This is the top and nose skin of a mobile robot's front cover, 100 a year, visible and painted.

Take y forward from the robot's middle and z up from the floor. The hood starts at y 280.5, 3 mm from a deck that rises and falls. On both sides it meets faceted corner skins, to which it is joined for good. Their edges give these half-widths:

- 292 mm from y 280.5 to 335, at z 335
- 266 mm at y 390, z 311
- 189 mm at y 423, z 279
- 165 mm at y 444, z 229, then straight down to z 125, where a scanner's slot begins

On the nose, centred, a light shows through 306 by 18 mm at z 198, and a camera needs 54 by 34 mm at z 152. Two stop buttons for 22.3 mm holes sit 240 mm to each side, on the first slope. A hand may press on the edge beside the deck with 100 N.

All the given edges lie on flat facets that meet in level lines, so one sheet can be folded to the whole shape. That avoids four welds across the most visible face. The sheet is 1.5 mm DC01, which folds cleanly and takes powder coat well.

Four folds make the run from the top flat to the upright nose. A fifth turns a 25 mm flange down along the deck's edge. Without it that edge is a free strip of thin sheet. The flange ends 25 mm short of each side. Taken alone as a beam over the full 584 mm, it sags about 1 mm under 100 N, and it hangs on the hood's side of the gap. The bend starts at y 283.5, and a top flat cut straight across there would end 3 mm short of the given edge beyond each end of the flange, a visible notch 25 mm long. So both ends of the flat run out to y 280.5, with a relief slit 1.5 mm wide and 4 mm deep beside the bend, which reaches 1 mm past the bend's start.

Openings for light and camera and the two button holes are laser-cut in the flat. The buttons sit 29 mm down the first slope. Along the sides each facet stops just short of its neighbour, which leaves a groove for the corner weld.

The model, in OpenSCAD:

```openscad
// Front hood.

$fn = 96;

SIDES = [-1, 1];
GAP = 0.2; // fit-up of welded and nested sheet
HALF_W = 332;
SHOULDER_Z = 295;
DECK_Z = 335;
TOP_X = HALF_W - (DECK_Z - SHOULDER_Z); // the long edges are chamfered at 45 degrees
SKIN_T = 1.5;
HOOD_FLANGE = 25;
FLANGE_SLIT = [1.5, 4]; // width and depth of the relief at each end of the flange's bend
SEAM_Y = 280;
SEAM = 1;
PLAN = [[HALF_W, 335], [297, 388], [165, 444]]; // corners of an end cover from above
NOSE_X = PLAN[2][0];
NOSE_Y = PLAN[2][1];
CREASES = [[PLAN[0][1], DECK_Z], [390, 311], [423, 279], [NOSE_Y, 229]]; // folds of the hood from the side
CORNER_Z = 282; // where the corner facets meet
SLOT_HIGH = 125;
LIGHT_H = 18;
LIGHT_Z = 198;
LONG_LIGHT = 306;
WINDOW = [54, 34];
WINDOW_Z = 152;
BUTTON_HOLE = 22.3;
BUTTON_DOWN = 29;
STOP_X = 240;
BEND_STEPS = 24;
eps = 0.01;

// Where a fold of the hood meets the plane through three corners.
function on_facet(a, b, c, crease) =
    let (normal = cross(b - a, c - a))
    [normal * (a - [0, crease[0], crease[1]]) / normal[0], crease[0], crease[1]];

// Normal of a facet of the right-hand end cover, pointing out of the housing.
function outward(a, b, c) =
    let (normal = cross(b - a, c - a))
    normal * sign(normal[0]) / norm(normal);

COVER_Y = SEAM_Y + SEAM / 2;
SHOULDER = [PLAN[0][0], PLAN[0][1], SHOULDER_Z];
CORNER = [PLAN[1][0], PLAN[1][1], CORNER_Z];

// the hood's edge, from the seam to the slot
R0 = [TOP_X, COVER_Y, DECK_Z];
R1 = [TOP_X, CREASES[0][0], CREASES[0][1]];
R2 = on_facet(SHOULDER, R1, CORNER, CREASES[1]);
R4 = [NOSE_X, CREASES[3][0], CREASES[3][1]];
R3 = on_facet(CORNER, R2, R4, CREASES[2]);
R5 = [NOSE_X, NOSE_Y, SLOT_HIGH];
RIDGE = [R0, R1, R2, R3, R4, R5];

// normals of the end cover's facets along each stretch of the ridge
CHEEK = [
    outward(SHOULDER, R1, R0),
    outward(SHOULDER, CORNER, R1),
    outward(CORNER, R4, R2),
    outward(CORNER, R4, R2),
    outward(CORNER, R5, R4)
];

FLANGE_X = TOP_X - HOOD_FLANGE;

function side_view(p) = [p[1], p[2]];
function run(i) = side_view(RIDGE[i + 1] - RIDGE[i]);
function along(a) = [cos(a), sin(a)];
function out(a) = [-sin(a), cos(a)];

// Slope of a facet from the side; the flange comes before the deck.
function tilt(i) = i < 0 ? 90 : atan2(run(i)[1], run(i)[0]);

// Distance from a crease to where its bend begins.
function setback(i) = 2 * SKIN_T * tan((tilt(i - 1) - tilt(i)) / 2);

// Half the width of a facet at a distance down from its upper crease, short of the corner weld.
function half_width(i, down) =
    let (
        normal = [0, out(tilt(i))[0], out(tilt(i))[1]],
        back = SKIN_T * tan(acos(normal * CHEEK[i]) / 2) + GAP / 4,
        slant = (RIDGE[i + 1][0] - RIDGE[i][0]) / norm(run(i))
    )
    RIDGE[i][0] + slant * down - back * sqrt(1 + slant * slant);

// Places children on a facet: y runs down it from the upper crease, z points out.
module on_hood(i) {
    translate([0, RIDGE[i][1], RIDGE[i][2]])
        rotate([tilt(i), 0, 0])
            children();
}

module facet_outline(i, start, end) {
    a = half_width(i, start);
    b = half_width(i, end);
    polygon([[-a, start], [a, start], [b, end], [-b, end]]);
}

module plate(i) {
    on_hood(i)
        translate([0, 0, -SKIN_T])
            linear_extrude(SKIN_T)
                children();
}

// Bend of inner radius SKIN_T at the upper crease of a facet.
module bend(i, half) {
    a0 = tilt(i - 1);
    a1 = tilt(i);
    centre = side_view(RIDGE[i]) - setback(i) * along(a0) - 2 * SKIN_T * out(a0);
    angles = [for (k = [0:BEND_STEPS]) a0 + (a1 - a0) * k / BEND_STEPS];
    outer = [for (a = angles) centre + 2 * SKIN_T * out(a)];
    inner = [for (k = [BEND_STEPS:-1:0]) centre + SKIN_T * out(angles[k])];
    rotate([90, 0, 90])
        linear_extrude(2 * half, center = true)
            polygon(concat(
                [outer[0] - eps * along(a0)],
                outer,
                [outer[BEND_STEPS] + eps * along(a1), inner[0] + eps * along(a1)],
                inner,
                [inner[BEND_STEPS] - eps * along(a0)]
            ));
}

// beyond the slits the deck runs out to the seam
module deck() {
    plate(0)
        difference() {
            facet_outline(0, 0, norm(run(0)) - setback(1));
            translate([-FLANGE_X - eps, -1])
                square([2 * FLANGE_X + 2 * eps, 1 + setback(0)]);
            for (side = SIDES)
                translate([side * (FLANGE_X + FLANGE_SLIT[0] / 2), FLANGE_SLIT[1] / 2 - 0.5])
                    square([FLANGE_SLIT[0], FLANGE_SLIT[1] + 1], center = true);
        }
}

// stiffens the edge at the deck
module flange() {
    translate([-FLANGE_X, COVER_Y, DECK_Z - HOOD_FLANGE])
        cube([2 * FLANGE_X, SKIN_T, HOOD_FLANGE - setback(0)]);
    bend(0, FLANGE_X);
}

module sheet() {
    flange();
    deck();
    for (i = [1:4]) {
        plate(i)
            facet_outline(i, setback(i), norm(run(i)) - (i < 4 ? setback(i + 1) : 0));
        bend(i, min(half_width(i - 1, norm(run(i - 1)) - setback(i)), half_width(i, setback(i))));
    }
}

module nose_window(size, z) {
    translate([0, NOSE_Y - SKIN_T / 2, z])
        cube([size[0], SKIN_T + 2 * eps, size[1]], center = true);
}

difference() {
    sheet();
    nose_window([LONG_LIGHT, LIGHT_H], LIGHT_Z);
    nose_window(WINDOW, WINDOW_Z);
    on_hood(1)
        for (side = SIDES)
            translate([side * STOP_X, BUTTON_DOWN, 0])
                cylinder(d = BUTTON_HOLE, h = 6, center = true);
}
```
